Each rotor of a toy quadcopter is driven through one pair of gears. This part carries the motor and the rotor's bearing. Datum: rotor axis at the body's seam, x outward, z toward the belly.

- Gears: 9 and 56 teeth, module 0.3, ideal centres 9.75 mm. They still mesh 0.2 mm wide. The motor stands inboard.
- Motor: can 7 x 20 mm, front at z = 5.5, shaft toward +z. Its pinion, 3.5 mm across, is already on when it goes in. It warms up. Two 0.8 mm leads pass up its back.
- Bearing: brass sleeve 2.4 x 13 mm, top at z = 1.8. Lift pulls it toward -z with 0.45 N. A 1.5 mm shaft runs through it to the propeller's adapter, which starts at z = -15.5.
- Body: it leaves room at the seam for a teardrop of radius 11.5. Two ribs of its back half, at -90 and 90 degrees, carry the part at z = 0. Its belly half offers a 1.4 mm screw at x = -27.3, in a boss that ends at z = 1. A hood over the motor is 9.6 mm wide inside.
- Cover: three legs at -90, 0 and 90 degrees need support at z = 4. The belly half stops them at z = 4.9.
- Air from dry to humid.
- 240,000 a year.

What matters is the distance between two axes, so both seats belong in one moulding. PA6 is tough enough to grip a motor in thin walls. It grows in damp air, by an estimated 0.07 mm over this distance at 50% humidity and 0.15 mm at 90%, so I mould the centres at 9.72. They stay below 9.9, inside the 9.95 that the gears allow.

The motor slides into a sleeve 0.65 mm thick at its mouth and stops on a lip. Narrow ribs stand in to 6.9 mm and grip the can. At 90% humidity they too grow by 1.5%, to 7.0 mm, and the grip is gone: as drawn, the motor may then turn or slide in its sleeve. The ribs must stand in to 6.8 mm, which damp air opens to 6.9 and so leaves 0.1 mm of grip. Side windows 3.2 mm wide let air reach it, and run out through the lip so that they draw straight from the mould. A small channel on the back holds the leads while the hood comes down.

The brass sleeve presses into a 2.3 mm seat with six ribs and lands on a shoulder, which takes the lift.

A ring 1 mm thick lies on the back half's ribs, with a tail out to the screw. Three gusseted spokes end in pads under the cover's legs, through which the belly half clamps the ring.

The model, in CadQuery:

```python
"""Motor holder."""

import math
import cadquery as cq

ROTOR_PITCH = 163
ARM = ROTOR_PITCH / math.sqrt(2)  # centre to rotor shaft
WALL = 0.9
FITTING_WALL = 0.95  # of the cover
DRAFT = 0.6
SLOPE = math.tan(math.radians(DRAFT))
MOTOR_WIRE = 0.8
PINCH = 0.1
CHANNEL_H, CHANNEL_END = 1.2, -10  # on the back of the motor's sleeve
CLEAR = 1.6
TAIL_SCREW = 88
CAP_R = 11.5
CAP_TIP_X = -10.8
CAP_TIP_R = 4.8
TAB_BOTTOM = 4
TAB_TOP = 4.9
TAB_ANGLES = (-90, 0, 90)
MODULE = 0.3
PINION_TEETH = 9
WHEEL_TEETH = 56
DAMP_ALLOWANCE = 0.03  # the nylon holder is moulded so much short: air at 50% humidity opens its centres by 0.07
CENTRES = MODULE * (PINION_TEETH + WHEEL_TEETH) / 2 - DAMP_ALLOWANCE
MOTOR_D = 7
MOTOR_L = 20
MOTOR_FACE = 5.5
MOTOR_REAR = MOTOR_FACE - MOTOR_L
LEAD_IN = 0.3
MOTOR_GRIP = 0.1
SLEEVE_GRIP = 0.1
SHAFT_D = 1.5
SLEEVE_D = 2.4
SLEEVE_L = 13
SLEEVE_TOP = 1.8
SLEEVE_CHAMFER = 0.15
SLEEVE_PROUD = 0.3
TUBE_D, TUBE_END = 3.6, -15.4
RING_W, RING_T, RING_GAP, GUSSET_DEPTH = 1.2, 1, 0.1, 5
HOLDER_WALL, LIP_HOLE, WINDOW_W, GRIP_RIB, GRIP_L = 0.65, 4.2, 3.2, 0.5, 2.8
WINDOW_END = MOTOR_REAR + GRIP_L
TAIL_W, TAIL_END, TAIL_RIB, TAIL_SLOT = 5.2, 85.5, 1.5, (94.6, 8.4, 2.6)  # the slot's middle, length and width


def polar(r, angle, x=0):
    return (x + r * math.cos(math.radians(angle)), r * math.sin(math.radians(angle)))


def drafted(prism, root, tip):
    """The prism stood on the height root, narrowing toward tip."""
    return (prism if tip > root else prism.mirror("XY")).translate((0, 0, root))


def post(at, d, tip, root):
    """A drafted boss or recess, d across at its tip."""
    height = abs(tip - root)
    cone = cq.Workplane(obj=cq.Solid.makeCone(d / 2 + height * SLOPE, d / 2, height))
    return drafted(cone, root, tip).translate((*at, 0))


def block(x0, x1, y0, y1, tip, root):
    """A drafted rib or pocket with these sides at its tip."""
    height = abs(tip - root)
    flare = height * SLOPE
    length, width = x1 - x0, y1 - y0
    wedge = cq.Workplane("XZ").wedge(
        length + 2 * flare, height, width + 2 * flare,
        flare, flare, flare + length, flare + width,
        centered=(True, False, True),
    )
    return drafted(wedge, root, tip).translate(((x0 + x1) / 2, (y0 + y1) / 2, 0))


def brick(x0, x1, y0, y1, z0, z1):
    return cq.Workplane(origin=(x0, y0, z0)).box(x1 - x0, y1 - y0, z1 - z0, centered=False)


def pin(at, d, z0, z1):
    return cq.Workplane(origin=(*at, z0)).circle(d / 2).extrude(z1 - z0)


def lead_in(at, d, mouth, inward, size=LEAD_IN):
    """The chamfer at the mouth of a hole."""
    return cq.Workplane(obj=cq.Solid.makeCone(
        d / 2 + size, d / 2 - 0.1, size + 0.1, cq.Vector(*at, mouth), cq.Vector(0, 0, inward)))


def teardrop(r, tip_x, tip_r):
    """A circle about the origin, drawn out to a second one at tip_x."""
    angle = math.degrees(math.acos((r - tip_r) / tip_x))
    return (
        cq.Workplane()
        .moveTo(*polar(r, -angle))
        .threePointArc((r, 0), polar(r, angle))
        .lineTo(*polar(tip_r, angle, tip_x))
        .threePointArc((tip_x - tip_r, 0), polar(tip_r, -angle, tip_x))
        .close()
    )


def cap_outline(grow=0):
    return teardrop(CAP_R + grow, CAP_TIP_X, CAP_TIP_R + grow)


MOTOR_AT = (-CENTRES, 0)
MOTOR_BORE = MOTOR_D + 0.02


def holder_window():
    return block(-CENTRES - WINDOW_W / 2, -CENTRES + WINDOW_W / 2, -MOTOR_D / 2 - 1.2, MOTOR_D / 2 + 1.2, WINDOW_END, MOTOR_FACE + 2)


def ribbed_bore(at, d, grip, floor, mouth, *rib_sets):
    """A drafted bore with narrow parallel ribs that stand in to the diameter grip; each set of ribs has its angles and its end."""
    bore = post((0, 0), d, floor, mouth)
    side = GRIP_RIB / 2
    start = math.sqrt((grip / 2) ** 2 - side ** 2)
    for angles, end in rib_sets:
        rib = (
            cq.Workplane(origin=(0, 0, floor))
            .moveTo(start, -side)
            .lineTo(d, -side)
            .lineTo(d, side)
            .lineTo(start, side)
            .threePointArc((grip / 2, 0), (start, -side))
            .close()
            .extrude(end - floor)
        )
        for angle in angles:
            bore = bore.cut(rib.rotate((0, 0, 0), (0, 0, 1), angle))
    return bore.translate((*at, 0))


def motor_bore():
    """Seat of the 7 mm can: four ribs grip its front, and four in line with the windows are left in the springy mouth."""
    return ribbed_bore(MOTOR_AT, MOTOR_BORE, MOTOR_D - MOTOR_GRIP, MOTOR_FACE, MOTOR_REAR,
                       ((45, 135, 225, 315), MOTOR_FACE - GRIP_L), ((72, 108, 252, 288), MOTOR_REAR))


def make_motor_holder():
    sleeve = MOTOR_BORE + 2 * (HOLDER_WALL + MOTOR_L * SLOPE)
    ring = CAP_R - RING_GAP
    lip, tube_top = MOTOR_FACE + WALL, SLEEVE_TOP - SLEEVE_PROUD

    # ring and tail
    tail_rib = brick(TAIL_END - ARM, CAP_TIP_X - CAP_TIP_R + 1, TAIL_W / 2 - HOLDER_WALL, TAIL_W / 2, -TAIL_RIB, 0)
    holder = (
        cap_outline(-RING_GAP).extrude(RING_T)
        .cut(cap_outline(-RING_GAP - RING_W).extrude(RING_T))
        .union(brick(TAIL_END - ARM, -CENTRES, -TAIL_W / 2, TAIL_W / 2, 0, RING_T))
        .cut(pin((TAIL_SCREW - ARM, 0), CLEAR, 0, RING_T))
        .cut(cq.Workplane(origin=(TAIL_SLOT[0] - ARM, 0, 0)).slot2D(*TAIL_SLOT[1:]).extrude(RING_T))
        .union(tail_rib)
        .union(tail_rib.mirror("XZ"))
    )

    # motor sleeve and shaft tube, widest at the ring, and the web between them
    widest = sleeve + 2 * SLOPE * -MOTOR_REAR
    holder = (
        holder
        .union(post(MOTOR_AT, sleeve, MOTOR_REAR, 0))
        .union(post(MOTOR_AT, widest - 2 * SLOPE * lip, lip, 0))
        .union(post((0, 0), TUBE_D, TUBE_END, 0))
        .union(pin((0, 0), TUBE_D + 2 * SLOPE * -TUBE_END, 0, tube_top))
        .union(block(-CENTRES, 0, -HOLDER_WALL / 2, HOLDER_WALL / 2, MOTOR_REAR, 0))
    )

    # channel that keeps the motor's leads against the sleeve while the hood comes down
    back, slot = -CENTRES - sleeve / 2, MOTOR_WIRE - PINCH / 2 + CHANNEL_END * -SLOPE
    channel = block(back - CHANNEL_H, back + 0.3, slot, slot + HOLDER_WALL, CHANNEL_END, 0)
    holder = holder.union(channel).union(channel.mirror("XZ"))

    # three gusseted spokes, each ending in a pad that holds a leg of the cover
    spoke = (
        cq.Workplane("XZ")
        .polyline([(1, RING_T), (1, -GUSSET_DEPTH), (ring - 3, 0), (ring - 1, 0), (ring - 1, RING_T)])
        .close()
        .extrude(WALL / 2, both=True)
        .union(brick(ring - 1.6, ring - 0.1, -WALL, WALL, 0, TAB_BOTTOM))
        .union(brick(ring - 1.6, CAP_R - FITTING_WALL - 0.1, -WALL, WALL, TAB_BOTTOM, TAB_TOP))
    )
    for angle in TAB_ANGLES:
        holder = holder.union(spoke.rotate((0, 0, 0), (0, 0, 1), angle))

    holder = (
        holder
        .cut(motor_bore())
        .cut(pin(MOTOR_AT, LIP_HOLE, 0, lip))
        .cut(lead_in(MOTOR_AT, MOTOR_D - MOTOR_GRIP, MOTOR_REAR, 1))
        .cut(holder_window())
    )

    # press seat of the bearing sleeve: tight all round at its floor, on six parallel ribs further up, with a shoulder that takes the lift
    grip, shoulder = SLEEVE_D - SLEEVE_GRIP, SLEEVE_TOP - SLEEVE_L
    seat = ribbed_bore((0, 0), grip, grip, shoulder, SLEEVE_TOP, (range(0, 360, 60), SLEEVE_TOP))
    return (
        holder
        .cut(seat)
        .cut(post((0, 0), SHAFT_D + 0.25, shoulder, TUBE_END))
        .cut(lead_in((0, 0), grip, tube_top, -1, SLEEVE_CHAMFER))
    )


result = make_motor_holder()
```
